This part closes the bottom of a ventilated transformer cabinet and lets in about a third of its cooling air. The fans draw 320 m³/h in all, and the air should enter at under 1 m/s.

The front and rear frames are 696 mm apart inside, and the sills at the two sides are 704 apart. Two cross channels, 80 wide, run from sill to sill over the floor, centred 180 in front of and behind its middle. They carry the transformer to the sills, so the floor isn't counted on for strength. A door stop sits behind the front frame, starting 25 above the floor's underside.

Protection is IP20: nothing 12.5 mm across may pass. The cabinet stands on castors in a workshop. We make 300 a year and can't pay for special tools.

A third of the flow is 0.030 m³/s, so at 1 m/s the floor needs at least 300 cm² of openings. It has 168 slots of 40 x 6 mm, 2.32 cm² each. That makes 390 cm² and 0.76 m/s.

All of them lie in a field 590 x 240 mm. The cross channels leave 280 mm clear between them, so no slot is covered. The 6 mm width keeps well inside IP20.

The sheet is 2 mm DC01, turret punched with a single slot tool, bent, and powder coated with the welded cabinet. At least 10 mm of metal stays between slots, five times the thickness, so the punch doesn't tear the webs.

Flanges 20 mm high turn up at front and rear and lie flat on the frames for welding. The front one ends 5 mm below the door stop. The two sides stay flat and end level with the sills' inner sides.

The part in CadQuery (millimetres):

```python
"""Floor."""

import cadquery as cq

SHEET = 2
WIDTH = 900
DEPTH = 700
SIDE_X = WIDTH / 2 - SHEET  # face that carries a side panel
FLANGE = 20
SILL_W = 96
FLOOR_W = 2 * (SIDE_X - SILL_W)
VENT = (40, 6)
VENT_PITCH = (50, 18)
FLOOR_VENTS = (12, 14)


def channel(t, length, width, height):
    """U channel along x, with its back on the XY plane and its flanges up."""
    outside = (
        cq.Workplane("XY")
        .box(length, width, height, centered=(True, True, False))
        .edges("|X and <Z")
        .fillet(2 * t)
    )
    inside = (
        cq.Workplane("XY", origin=(0, 0, t))
        .box(length, width - 2 * t, height - t, centered=(True, True, False))
        .edges("|X and <Z")
        .fillet(t)
    )
    return outside.cut(inside)


vents = (
    cq.Workplane("XY")
    .rarray(*VENT_PITCH, *FLOOR_VENTS)
    .slot2D(*VENT)
    .extrude(SHEET)
)
floor = channel(SHEET, FLOOR_W, DEPTH - 2 * SHEET, FLANGE).cut(vents)

result = floor
```
